- Job: hold the lens that collects a microplate well's faint light, and centre a removable optical unit on the deck of a dark chamber.
- Datum: the deck's top face and the optical axis.
- Deck: 6 mm thick, with a 54.1 mm port on the axis. Nothing may hang below its underside.
- Lens: biconvex glass, f 20, 12 mm across, 1.5 mm edge, faces of 20 mm radius. Its middle belongs about 23 mm above the microplate, whose top is 25.65 mm below the datum.
- Above: the unit's 6 mm base plate, with a 16 mm hole on the axis. On it stands a mirror block with two M3 threads, at (9, 7) and (-9, -7) mm, reached through holes in the base. The beam is 10 mm wide.
- Two dosing tips, 1.6 mm thick, pass down toward the axis at 42° off upright. At the datum they are 22.4 mm from the axis, 4.1 mm apart, in a direction 22° from right toward the back.
- Reagent drips; wiping with 70% ethanol.
- 300 a year.

Lens, base and deck must share one axis, so the part is turned, with the lens seat, stub and rim cut in one chucking. The 54 mm rim fits the deck's port with 0.05 mm of play all round, and the 15.95 mm stub does the same for the base with 0.025 mm.

The lens drops from above into a 12.1 mm seat and rests on a ledge round the 10 mm light bore. The ledge is 4 mm below the deck's top, which puts the middle of the lens 22.7 mm above the plate. The lowest point of the glass stays 0.4 mm inside the cell, safe when the unit is set down.

The disc is 5 mm thick in a 6 mm deck, so it doesn't reach the chamber. Two countersunk M3 screws run up through the base into the mirror block and clamp all three together, with no head standing out below.

One upright 10.5 mm hole, 20.1 mm off the axis, passes both slanting tips with about 1 mm to spare. 6061-T6 is anodised black against stray light.

The part in FreeCAD (millimetres):

```python
"""Lens cell."""

import math
import FreeCAD as App
import Part
from FreeCAD import Vector

UP = Vector(0, 0, 1)
DOWN = Vector(0, 0, -1)
SIDES = (-1, 1)
CLEAR = {2.5: 2.9, 3: 3.4, 4: 4.5, 6: 6.6}

DECK_Z = 190
SBS_H = 14.35
NEST_Z = 150
WELL_Z = NEST_Z + SBS_H - DECK_Z
CELL_D, CELL_T, STUB_D, STUB_H, LIGHT_D = 54, 5, 16, 4, 10  # the lens cell centres the unit in the deck's port
CELL_SCREWS = [Vector(s * 9, s * 7, -CELL_T) for s in SIDES]
LENS_D = 12
LENS_Z = -4
BEARING = 22
SLANT = 42
GUIDE, AIM = App.Rotation(UP, BEARING), Vector(0, 0, WELL_Z + 0.8)
TIP_WAY = 10.5


def drill(places, d, depth, way=UP):
    """Tools for holes that open the given way."""
    return [Part.makeCylinder(d / 2, depth, p, way * -1) for p in places]


def countersink(places, d, depth, way=UP):
    """For ISO 10642 heads."""
    heads = [Part.makeCone(1.13 * d, 0, 1.13 * d, p, way * -1) for p in places]
    return drill(places, CLEAR[d], depth, way) + heads


def turned(*points):
    """A half section (radius, z), revolved."""
    corners = [Vector(x, 0, z) for x, z in points]
    section = Part.Face(Part.makePolygon(corners + corners[:1]))
    return section.revolve(Vector(0, 0, 0), UP, 360)


def tip_way(z):
    """Where the tips of the two heads cross a level."""
    return GUIDE.multVec(Vector((z - AIM.z) * math.tan(math.radians(SLANT)), 0, 0))


r, stub, seat = CELL_D / 2, STUB_D / 2 - 0.025, LENS_D / 2 + 0.05
cell = turned((LIGHT_D / 2, -CELL_T), (r - 0.5, -CELL_T), (r, 0.5 - CELL_T), (r, 0), (stub, 0), (stub, STUB_H), (seat, STUB_H), (seat, LENS_Z), (LIGHT_D / 2, LENS_Z))
for tool in countersink(CELL_SCREWS, 3, CELL_T, DOWN):
    cell = cell.cut(tool)
for tool in drill([tip_way(-CELL_T / 2)], TIP_WAY, CELL_T):
    cell = cell.cut(tool)

result = cell.removeSplitter()
Part.show(result)
```
